- Purpose: hold the foot of a fixed piston rod in the face of an aluminium air hub.
- Datum: the rod's axis and the hub's face.
- The rod is 10 mm in diameter. Its 20 mm collar stands 0.1 mm proud of the face.
- The hub's face is 48.5 mm wide and reaches 12.5 mm below and 13.5 mm above the axis. It has four M3 threads, 21 mm apart across and 14 mm apart in height.
- A moving jaw comes to 3.5 mm from the hub's face, so nothing may reach that far.
- The rod pulls outward with up to 593 N at 8 bar, many times a day. The same air stands under its collar, between a 5.6 mm air tube seat and an 18 mm seal seat, and pushes it outward with another 184 N.
- Dry filtered air, 5 to 90 °C.
- Quantity: 900 a year.

Only 3.5 mm lies between hub and jaw, so this has to be a flat plate with sunk screw heads. I laser cut it from 3 mm 304 sheet, then drill and countersink it in a jig. That leaves 0.4 mm to the jaw once the plate rests on the proud collar.

The outline is 32 × 24 mm with 5 mm corners, inside the hub's face. The 11 mm centre hole passes over the rod with 0.5 mm a side and leaves a ring 4.5 mm wide bearing on the collar.

Because the collar is proud, tightening the screws clamps the rod and not just the plate. They hold the rod's pull and the air's push under the collar, 593 + 184 = 777 N, so each of the four M3 screws carries 777 / 4 = 194 N. The countersinks are 1.75 mm deep, with 1.25 mm of straight hole below them.

The model, in CadQuery:

```python
"""Rod flange. The rod's axis is z, outward from the hub; z = 0 is the plate's underside, on the collar, 0.1 mm off the hub's face."""

import cadquery as cq

CLEAR = {2.5: 2.9, 3: 3.4, 4: 4.5, 6: 6.6}
SINK = {3: 6.9}  # ISO 10642 heads, 0.1 below the face
FLANGE = (32, 24, 3)
FLANGE_R = 5
FLANGE_HOLE = 11
FLANGE_SCREWS = (21, 14)


flange = (
    cq.Workplane("XY")
    .box(*FLANGE, centered=(True, True, False))
    .edges("|Z")
    .fillet(FLANGE_R)
    .faces(">Z")
    .workplane(origin=(0, 0, FLANGE[2]))
    .hole(FLANGE_HOLE)
    .rarray(*FLANGE_SCREWS, 2, 2)
    .cskHole(CLEAR[3], SINK[3], 90)
)

result = flange
```
